- Under a small indoor robot, this plate holds the lower ends of one drive wheel's two upright guide posts.
- Datum: on the floor, midway between the drive wheels; x toward this wheel, y to the robot's rear. Plate's upper face: z 50.
- Posts 12 mm in diameter at (147,±48), with spigots 8.97 mm in diameter and 3.5 mm long, and an M5 thread in the end.
- Frame columns with M6 threads at (172,±105).
- Keep clear of: the wheel, x 164 to 218 and y ±70; the axle clamp, x 134 to 160 and y ±24, which moves up and down; castors sweeping radius 58 about (108,±152); the battery tray up to x 110; the skirt, whose inner face curves in from x 232 abreast of the wheel to 214 at y -122 and 222 at y 122.
- Load: up to 120 N level at each post. In service the robot, 540 N, rests on two such plates.
- Damp floors. 2,000 a year, for left and right wheels.

What is left between tyre, castors and tray is a flat C, so a laser-cut plate of 4 mm S235 does the job without a bend. The posts' spigots are 3.5 mm long. A plate of 4 mm lets a screw and washer clamp it against the post's shoulder before the washer meets the spigot.

The two post holes are reamed to 9 mm, because they set how parallel the posts stand. The column holes are 6.6 mm and leave the plate free to find its place. The narrowest strip, inboard of the axle clamp, is 18 mm wide.

The holes go straight through, so either face can be the upper one. Turned over, the plate serves the other wheel, so one part covers all 2,000. Tumbling takes the edges off and zinc keeps rust away.

CAD program (build123d, mm):

```python
"""Guide plate. It holds the lower ends of one wheel's guide posts; turned over, it serves the other side.
Its lower face lies on z = 0 here, which is z 46 in the brief; x and y are the brief's."""

import math
from functools import cache
from build123d import *

BASE_BACK_FULLNESS = 2.85
BASE_ROWS = [(32, 234, -239, 259, 2.67), (200, 248, -249, 268, 2.67)]
BASE_SEAM_Y, BASE_DRAFT = 9, 0.013
HEM_TUCK_H = 30
LOWER_HEM_Z, HEM_SLOPE = 231, 0.06
BOTTOM_Z, BOTTOM_T = 46, 4
CLEAR = {3: 3.4, 4: 4.5, 5: 5.5, 6: 6.6}  # clearance holes, ISO 273 medium
SPIGOT_D = 9
BOTTOM_INSET = 14
COLUMNS = [(66, 208), (172, 105)]
CASTOR_AT, CASTOR_ROOM_D = (108, 152), 120
GUIDE_PLATE_X = 112
GUIDE_PLATE_HALF_L = 122
WHEEL_X = 186
WHEEL_D = 140
WHEEL_W = 44
CARRIER_X = 147
CAP_SIZE = (26, 48, 18)
GUIDE_Y = 48


def between_rows(rows, at):
    """The sizes at that place, on the one smooth curve through all rows."""
    shares = [math.prod((at - other[0]) / (row[0] - other[0]) for other in rows if other is not row) for row in rows]
    return [sum(share * row[i] for share, row in zip(shares, rows)) for i in range(1, len(rows[0]))]


def oval(turn, fullness):
    """Across and forward on a unit oval: fullness 2 is a circle, 6 nearly a square."""
    across, forward = math.sin(math.radians(turn)), math.cos(math.radians(turn))
    size = (abs(across) ** fullness + abs(forward) ** fullness) ** (1 / fullness)
    return across / size, forward / size


def skin_of(rows, widest_y, back_fullness, tuck=0.0, draft=0.0):
    sizes = cache(lambda z: between_rows(rows, z))

    def place(turn, z):
        half, front, back, fullness = sizes(z)
        ahead = math.cos(math.radians(turn)) > 0
        across, forward = oval(turn, fullness if ahead else back_fullness)
        over_hem = (z - LOWER_HEM_Z + HEM_SLOPE * forward * half) / HEM_TUCK_H
        drawn_in = 1 - tuck / half * max(1 - over_hem, 0) ** 2 * (1 - max(forward, 0) ** 12)
        return Vector(half * across * drawn_in * (1 - draft * forward), widest_y - forward * (widest_y - front if ahead else back - widest_y) * drawn_in, z)
    return place


BASE, REAR_BASE, WHOLE_BASE = [skin_of(BASE_ROWS, BASE_SEAM_Y, BASE_BACK_FULLNESS, draft=draft) for draft in (BASE_DRAFT, -BASE_DRAFT, 0)]


def normal(skin, turn, z, step=0.5):
    return (skin(turn + 0.1, z) - skin(turn - 0.1, z)).cross(skin(turn, z + step) - skin(turn, z - step)).normalized()


def under(skin, turn, z, depth):
    """The point at the same height that lies so deep under the skin."""
    out = normal(skin, turn, z)
    level = Vector(out.X, out.Y, 0)
    return skin(turn, z) - level * (depth / level.length ** 2)


def both(places):
    """Each place and its mirror image."""
    return [(side * x, y) for x, y in places for side in ((1, -1) if x else (1,))]


def four(x, y):
    return both([(x, y), (x, -y)])


def plan(points):
    return [(point.X, point.Y) for point in points]


CASTOR_PLACES = four(*CASTOR_AT)


def skin_outline(skin, z, inset):
    """A plate's outline in twelve arcs, so far inside a skin."""
    points = plan(under(skin, turn, z, inset) for turn in range(0, 361, 15))
    with BuildSketch() as outline:
        with BuildLine():
            for k in range(0, 24, 2):
                ThreePointArc(points[k:k + 3])
        make_face()
    return outline.sketch


def plate(outline, thickness, *holes):
    """A flat plate with holes, each (diameter, places). Those of 9 are reamed for the posts' spigots."""
    with BuildPart() as flat:
        extrude(outline, amount=thickness, dir=(0, 0, 1))
        for d, places in holes:
            with Locations(*places):
                Hole(d / 2)
    return flat.part


def underside(x, width, length):
    """The part of the base's underside in a rectangle that begins at x, less the room of castors, wheels and axle caps."""
    with BuildSketch() as outline:
        add(skin_outline(WHOLE_BASE, BOTTOM_Z, BOTTOM_INSET))
        with Locations((x, 0)):
            Rectangle(width, length, align=(Align.MIN, Align.CENTER), mode=Mode.INTERSECT)
        with Locations(*CASTOR_PLACES):
            Circle(CASTOR_ROOM_D / 2, mode=Mode.SUBTRACT)
        with Locations((WHEEL_X + 24, 0)):
            RectangleRounded(WHEEL_W + 56, WHEEL_D + 10, 6, mode=Mode.SUBTRACT)
        with Locations((CARRIER_X + 13, 0)):
            RectangleRounded(CAP_SIZE[0] + 34, CAP_SIZE[1] + 8, 4, mode=Mode.SUBTRACT)
    return outline.sketch


columns, guides = [[(x, y), (x, -y)] for x, y in (COLUMNS[1], (CARRIER_X, GUIDE_Y))]

result = plate(underside(GUIDE_PLATE_X, 150, 2 * GUIDE_PLATE_HALF_L), BOTTOM_T, (CLEAR[6], columns), (SPIGOT_D, guides))
```
